This internal gear surrounds both planetary stages of a wheel's drive and turns with the wheel. It is also the grease case. Along the axle from the tyre's middle, all on the negative side:

- Hub: face at 25, 132 spigot to 30 with an O-ring, eight M8 taps on 168 from 0°, four M5 on 168 from 22.5°.
- Rim: web from 31 to 40, bore 152, slides on from the far end. Its M8 screws pass through this part into the hub; their heads reach 48.
- Planets: 33 teeth, module 1.5, at 38.25 radius, from 31.3 to 45.3 and from 58.3 to 72.3.
- End disc: seats at 79.5, 132 spigot to 73.5 with an O-ring, twelve M4 screws on 140 from 15°.

Peak torque is 381 N·m from the first three planets and 67 from the others. It must be filled and drained with the wheel fitted. 400 a year.

One gear of 84 teeth serves both stages. I turn it from tempered 42CrMo4 tube and broach the teeth in one pass. Hardening would distort so thin a ring. Without it the root stress is about 2,020 / (14 × 1.5 × 0.5) = 190 MPa at peak, which tempered steel takes.

Both ends are bored to 132 mm for the spigots, clear of the tooth roots, so the broach passes through. Each bore has a slim 1.5 mm lead-in for its O-ring.

A 6 mm flange is clamped between rim and hub by the eight wheel screws. Four countersunk M5 screws hold the gear when the rim is off. The barrel is 152 mm under the rim and 150 mm beyond, so the rim slides on easily.

A 10 mm wide groove parts the two sets of teeth. Two opposite M8 × 1 plugs open into it for filling and draining, sunk below the surface so that the rim passes over them.

The part in CadQuery (millimetres):

```python
"""Ring gear."""

import math
import cadquery as cq


class Gear:
    def __init__(self, module, teeth, shift, backlash, tip):
        self.module = module
        self.teeth = teeth
        self.shift = shift
        self.backlash = backlash
        self.tip = tip


PITCH = {4: 0.7}
CLEAR = {5: 5.5, 8: 9}
SINK = 2.24  # ISO 10642 head, in diameters
PRESSURE_ANGLE = 20
PILOT_PLAY = 0.05


def polar(radius, angle):
    return radius * math.cos(math.radians(angle)), radius * math.sin(math.radians(angle))


DRIVE_ANNULUS = Gear(1.5, 84, 0, -0.07, 129.75)  # the shape of its tooth spaces
DRIVE_ANNULUS_BORE = 123.6
HUB_FACE = -25
HUB_FLANGE_D = 186
WHEEL_PCD = 168
GEAR_SPIGOT = 132
GEAR_BARREL = 152
GEAR_FLANGE_T = 6
LEAD_IN = 1.5
WEB_Z = HUB_FACE - GEAR_FLANGE_T
GEAR_END = -79.5
TEETH_END = -73
GEAR_D = GEAR_BARREL - 2
FILL_Z = -53
CHAMFER = 0.5
GROOVE_D = 131
OUTSIDE = [
    (GEAR_D - 2 * CHAMFER, GEAR_END),
    (GEAR_D, GEAR_END + CHAMFER),
    (GEAR_D, -43),
    (GEAR_BARREL - PILOT_PLAY, -41),
    (GEAR_BARREL - PILOT_PLAY, WEB_Z),
    (HUB_FLANGE_D - 2 * CHAMFER, WEB_Z),
    (HUB_FLANGE_D, WEB_Z + CHAMFER),
    (HUB_FLANGE_D, HUB_FACE - CHAMFER),
    (HUB_FLANGE_D - 2 * CHAMFER, HUB_FACE),
]
INSIDE = [
    (GEAR_SPIGOT + 1, GEAR_END),
    (GEAR_SPIGOT, GEAR_END + LEAD_IN),
    (GEAR_SPIGOT, TEETH_END),
    (DRIVE_ANNULUS_BORE, TEETH_END),
    (DRIVE_ANNULUS_BORE, FILL_Z - 5),
    (GROOVE_D, FILL_Z - 5),
    (GROOVE_D, FILL_Z + 5),
    (DRIVE_ANNULUS_BORE, FILL_Z + 5),
    (DRIVE_ANNULUS_BORE, -30.5),
    (GEAR_SPIGOT, -30.5),
    (GEAR_SPIGOT, HUB_FACE - LEAD_IN),
    (GEAR_SPIGOT + 1, HUB_FACE),
]
DISC_PCD = 140
DISC_TAP = 4
CASE_PLUG = (8, 8)
CASE_PLUG_SINK = (9, 4.5)


def half_tooth(gear, radius):
    """Half the angle that a tooth fills at that radius, in degrees."""
    alpha = math.radians(PRESSURE_ANGLE)
    base = gear.module * gear.teeth / 2 * math.cos(alpha)
    at = math.acos(min(base / radius, 1))
    thick = math.pi / 2 + 2 * gear.shift * math.tan(alpha) - gear.backlash / gear.module
    return math.degrees(thick / gear.teeth + math.tan(alpha) - alpha - math.tan(at) + at)


def root_radius(gear):
    return gear.module * (gear.teeth / 2 + gear.shift - 1.25)


def gear_outline(gear, z):
    """Involute teeth, the first on +x."""
    root, tip = root_radius(gear), gear.tip / 2
    middle = 0.6 * root + 0.4 * tip

    def spot(r, side, tooth):
        return polar(r, 360 * tooth / gear.teeth + side * half_tooth(gear, r))

    outline = cq.Workplane("XY", origin=(0, 0, z))
    for k in range(gear.teeth):
        start = spot(root, -1, k)
        outline = outline.lineTo(*start) if k else outline.moveTo(*start)
        outline = (
            outline.threePointArc(spot(middle, -1, k), spot(tip, -1, k))
            .lineTo(*spot(tip, 1, k))
            .threePointArc(spot(middle, 1, k), spot(root, 1, k))
        )
    return outline.close()


def tap_drill(d):
    return round(d - PITCH[d] + 0.01, 1)


def facing_down(z):
    return cq.Workplane(cq.Plane(origin=(0, 0, z), xDir=(1, 0, 0), normal=(0, 0, -1)))


ring = (
    cq.Workplane("XZ")
    .polyline([(d / 2, z) for d, z in OUTSIDE + INSIDE[::-1]])
    .close()
    .revolve(360, (0, 0), (0, 1))
)

# wheel bolts and countersunk gear screws, from the back of the flange
ring = (
    ring.copyWorkplane(facing_down(WEB_Z))
    .polarArray(WHEEL_PCD / 2, 0, 360, 8)
    .hole(CLEAR[8], GEAR_FLANGE_T)
    .polarArray(WHEEL_PCD / 2, -22.5, 360, 4)
    .cskHole(CLEAR[5], 5 * SINK, 90, GEAR_FLANGE_T)
)

# disc taps in the end of the barrel
ring = (
    ring.copyWorkplane(facing_down(GEAR_END))
    .polarArray(DISC_PCD / 2, 15, 360, 12)
    .hole(DISC_TAP, 10)
    .polarArray(DISC_PCD / 2, 15, 360, 12)
    .hole(tap_drill(DISC_TAP), 10 + 2.5 * PITCH[DISC_TAP])
)

# fill plugs, into the groove
for side in (1, -1):
    plug = cq.Plane(origin=(side * GEAR_D / 2, 0, FILL_Z), xDir=(0, 1, 0), normal=(side, 0, 0))
    ring = ring.copyWorkplane(cq.Workplane(plug)).cboreHole(CASE_PLUG[0], *CASE_PLUG_SINK, 10)

ring = ring.cut(gear_outline(DRIVE_ANNULUS, GEAR_END).extrude(HUB_FACE - GEAR_END))

result = ring
```
